- Job: holds the two front castors of a 45 kg indoor robot above openings in its base plate, so that their wheels reach the floor.
- Datum: the plate's top face, midway between the castors; x across, y to the rear.
- Castors: M8 stems, 15 mm long, point up at x = ±50. Their 36 mm round heads seat 36 mm above the plate. Below that, each sweeps a 94 mm circle. The lock nuts are 9.2 mm high.
- Base plate: 8 mm steel, open in a 94 mm circle under each castor. It can be tapped anywhere else nearby.
- Motor mounts stand behind, from y = 20, beyond x = ±106.
- Load: each castor is sprung and pushes up with at most 100 N.
- Dry; 20 a year.

The castors must seat 36 mm above a plate that is open beneath them, so the part has to span both openings. A strip of S235, laser-cut and bent to a hat, does it in one piece with no welding.

The legs stand 198 mm apart inside, 2 mm clear of the swept circles on each side. The strip is 36 mm wide: it backs the whole castor head and stays 2 mm clear of the motor mounts.

Thickness is 5 mm, which leaves 10 mm of stem for the 9.2 mm nut. With 100 N acting 51.5 mm from each leg, the moment is 5.2 N m. At the 9 mm stem hole the section is 27 x 5² / 6 = 113 mm³, so the stress is 46 MPa against 235 at yield.

The feet reach 30 mm outward, and take two M5 screws each at x = ±120, clear of the bends. All bends have a 5 mm inside radius.

The model, in CadQuery:

```python
"""Front castor bridge."""

import cadquery as cq

BASE_Z = 26
BASE_T = 8
BASE_TOP = BASE_Z + BASE_T
CASTOR_H = 70
CASTOR_ROOM = 98
FRONT_CASTOR_X = 50
BRIDGE_T, BRIDGE_W, BRIDGE_FOOT, BRIDGE_SCREW_OUT, BRIDGE_SCREW_PITCH = 5, 36, 30, 21, 18
CLEAR = {2: 2.4, 2.2: 2.6, 2.9: 3.4, 3: 3.4, 3.5: 4, 4: 4.5, 5: 5.5, 6: 6.6, 8: 9}


def hat(half, height, foot, t, r, width):
    """A hat section across x that stands on z = 0: half its inside width, its inside height, and where its feet end."""
    under = [(-foot, 0), (-half, 0), (-half, height), (half, height), (half, 0), (foot, 0)]
    over = [(foot, t), (half + t, t), (half + t, height + t), (-half - t, height + t), (-half - t, t), (-foot, t)]

    def at_bend(edge):
        return abs(edge.Center().x) < half + t + 0.1

    return (
        cq.Workplane("XZ")
        .polyline(under + over)
        .close()
        .extrude(width / 2, both=True)
        # inside of the bends
        .edges("|Y exc (<Z or >Z)")
        .filter(at_bend)
        .fillet(r)
        # outside of the bends
        .edges("|Y and (<Z or >Z)")
        .filter(at_bend)
        .fillet(r + t)
    )


stems = [FRONT_CASTOR_X, -FRONT_CASTOR_X]

half = stems[0] + CASTOR_ROOM / 2
screw_span = 2 * (stems[0] + BRIDGE_SCREW_OUT) + CASTOR_ROOM
bridge = (
    hat(half, CASTOR_H - BASE_TOP, half + BRIDGE_FOOT, BRIDGE_T, BRIDGE_T, BRIDGE_W)
    .copyWorkplane(cq.Workplane("XY", origin=(0, 0, CASTOR_H)))
    .rarray(screw_span, BRIDGE_SCREW_PITCH, 2, 2)
    .hole(CLEAR[5])
    .copyWorkplane(cq.Workplane("XY", origin=(0, 0, CASTOR_H)))
    .pushPoints([(x, 0) for x in stems])
    .hole(CLEAR[8])
)

result = bridge
```
